The upper eye of a wheel damper hangs on an M8 bolt whose inner end is screwed into a boss on the robot's side plate; this part holds the outer end, so that the bolt is carried on both sides. Measured from the plate's face, the eye with its bushes fills 74 to 106 mm, and two 4 mm cheeks, centred 36 mm either side of the bolt, stand on the plate, reach 106 mm out, and run from 15 below the bolt's axis to 20 above it. The damper's 52 mm spring ring begins 22 mm below the axis, a hard landing pushes the eye upward with 3.3 kN, mud and water are constant, and 800 are wanted a year.

Half of the 3.3 kN, 1.65 kN, comes to the outer end of the bolt. A folded hood can take it back to the plate without blocking the damper from below.

I cut it by laser from 4 mm S235 and bend it once, with an inside radius of 4 mm. Its top lies on the cheeks, 20 mm above the axis, and runs 110 mm out from the plate. Its front leg begins at 106 mm, so the bolt clamps it straight against the eye's bushes. A width of 76 mm brings its edges level with the cheeks' outer faces for welding.

The leg ends 15 mm below the axis, 7 mm above the spring ring. The 8.5 mm hole is drilled after welding, so it lines up with the boss. In it the bolt bears with 1,650 / (8 × 4) = 52 MPa.

The part in FreeCAD (millimetres):

```python
"""Spring bracket. The origin lies on the bolt's axis in the middle of the track, 90 mm out from the plate's face; Y points up and Z away from the plate."""

import math

import FreeCAD as App
import Part
from FreeCAD import Vector

HULL_X = 225
TRACK_X = 325
PLATE_T = 10
PLATE_FACE = HULL_X + PLATE_T - TRACK_X  # outer face of the side plate, from the middle of the track
BRACKET_T, BRACKET_OUT, BRACKET_UP, BRACKET_DOWN = 4, 20, 24, 15


def folded(up, down, out, foot, t, r, start, end):
    """Bent sheet: an L section in YZ, extruded along X from start to end; t is the thickness, r is the inside radius."""
    cy, cz = up - t - r, out - t - r  # centre of the bend

    def bend(radius, degrees):
        a = math.radians(degrees)
        return Vector(start, cy + radius * math.cos(a), cz + radius * math.sin(a))

    near = [bend(r + t, a) for a in (0, 45, 90)]
    far = [bend(r, a) for a in (90, 45, 0)]
    section = Part.Wire([
        Part.LineSegment(Vector(start, up, foot), near[0]).toShape(),
        Part.Arc(*near).toShape(),
        Part.LineSegment(near[2], Vector(start, -down, out)).toShape(),
        Part.LineSegment(Vector(start, -down, out), Vector(start, -down, out - t)).toShape(),
        Part.LineSegment(Vector(start, -down, out - t), far[0]).toShape(),
        Part.Arc(*far).toShape(),
        Part.LineSegment(far[2], Vector(start, up - t, foot)).toShape(),
        Part.LineSegment(Vector(start, up - t, foot), Vector(start, up, foot)).toShape(),
    ])
    return Part.Face(section).extrude(Vector(end - start, 0, 0))


eyes = [(0, 0)]
margin = 38

hood = folded(BRACKET_UP, BRACKET_DOWN, BRACKET_OUT, PLATE_FACE, BRACKET_T, BRACKET_T,
              min(x for x, _ in eyes) - margin, max(x for x, _ in eyes) + margin)
for x, y in eyes:
    hood = hood.cut(Part.makeCylinder(8.5 / 2, BRACKET_T, Vector(x, y, BRACKET_OUT - BRACKET_T)))

result = hood
Part.show(result)
```
